Design the fixed half of a camera's tilt joint on top of a rover's mast. It holds the servo, and carries a second pivot opposite the servo's output.

Datum: the tilt axis, level, and the plane on which the servo's ears rest. The servo's body is 40.4 x 20 mm, its middle 10.1 mm below the axis, and reaches 26.7 mm behind the plane. Its four holes for M3 are plain and form 49.5 x 10 mm round the body's middle; the screws end in two tapped plates, each 7 x 18 x 4 mm, behind the face that carries the ears.

The mast's deck lies 46 mm below the axis, with two M3 threads 18 mm apart, 16.5 mm behind the plane. The second pivot is an M3 screw on the axis with its nut inside. The camera's fork swings 45° either way; its rear arm starts 36 mm behind the plane, and its top passes 28 mm from the axis.

Camera and fork weigh about 0.1 kg. Two a year.

With 0.1 kg to hold, 2 mm sheet is plenty, and a U of 5052 gives all three faces in one part: one arm for the servo, a web on the deck, one arm for the second pivot. It is laser-cut and formed over a mandrel. The screw holes are drilled after bending, since pivot and servo output must share one axis.

The window is 41.5 x 21 mm. In the 30 mm width it leaves 4.5 mm on each side. The front arm ends 20 mm above the axis; its corners then lie at 25 mm radius and pass 3 mm inside the fork.

The rear arm's outer face is 33 mm behind the servo's plane, 3 mm short of the fork. Between it and the servo 4.3 mm remain, room for the pivot's M3 nut. This arm ends 7 mm above the axis, as it carries only one 3.1 mm hole.

The part in CadQuery (millimetres):

```python
"""Servo frame, lying on its side: z is the tilt axis, the servo's ears rest on z = 0, and +x is up on the mast."""

import cadquery as cq

CLEAR = {2.5: 2.9, 3: 3.4, 4: 4.5, 5: 5.5}  # clearance holes, ISO 273 medium
BRACKET_T, BRACKET_R = 2, 2  # sheet and inner bend radius
SERVO_L = 40.4
SERVO_AX = 10.1
SERVO_HOLES = (49.5, 10)
SERVO_MID = SERVO_AX - SERVO_L / 2
SERVO_SCREWS = [(SERVO_MID + a * SERVO_HOLES[0] / 2, b * SERVO_HOLES[1] / 2) for a in (1, -1) for b in (1, -1)]
SERVO_WINDOW = (41.5, 21, 2)
SFRAME_BASE, SFRAME_W, SFRAME_FRONT_END, SFRAME_REAR_END, SFRAME_REAR, SFRAME_SCREW_Y = -46, 30, 20, 7, -33, 9
PIVOT_BORE = 3.1

# bent sheet: along its outer faces, then back along the inner ones
BEND = BRACKET_R + BRACKET_T  # outer bend radius
frame = (
    cq.Workplane("XZ")
    .moveTo(SFRAME_FRONT_END, 0)
    .lineTo(SFRAME_BASE + BEND, 0)
    .tangentArcPoint((-BEND, -BEND))
    .lineTo(SFRAME_BASE, SFRAME_REAR + BEND)
    .tangentArcPoint((BEND, -BEND))
    .lineTo(SFRAME_REAR_END, SFRAME_REAR)
    .lineTo(SFRAME_REAR_END, SFRAME_REAR + BRACKET_T)
    .lineTo(SFRAME_BASE + BEND, SFRAME_REAR + BRACKET_T)
    .tangentArcPoint((-BRACKET_R, BRACKET_R))
    .lineTo(SFRAME_BASE + BRACKET_T, -BEND)
    .tangentArcPoint((BRACKET_R, BRACKET_R))
    .lineTo(SFRAME_FRONT_END, -BRACKET_T)
    .close()
    .extrude(SFRAME_W / 2, both=True)
)

# servo window and screws
window = (
    cq.Workplane("XY")
    .center(SERVO_MID, 0)
    .rect(*SERVO_WINDOW[:2])
    .extrude(-BRACKET_T)
    .edges("|Z")
    .fillet(SERVO_WINDOW[2])
)
screws = cq.Workplane("XY").pushPoints(SERVO_SCREWS).circle(CLEAR[3] / 2).extrude(-BRACKET_T)

# pivot bore in the rear leg
pivot = cq.Workplane("XY", origin=(0, 0, SFRAME_REAR)).circle(PIVOT_BORE / 2).extrude(BRACKET_T)

# screws through the web
web_screws = (
    cq.Workplane("YZ", origin=(SFRAME_BASE, 0, SFRAME_REAR / 2))
    .pushPoints([(side * SFRAME_SCREW_Y, 0) for side in (1, -1)])
    .circle(CLEAR[3] / 2)
    .extrude(BRACKET_T)
)

result = frame.cut(window).cut(screws).cut(pivot).cut(web_screws)
```
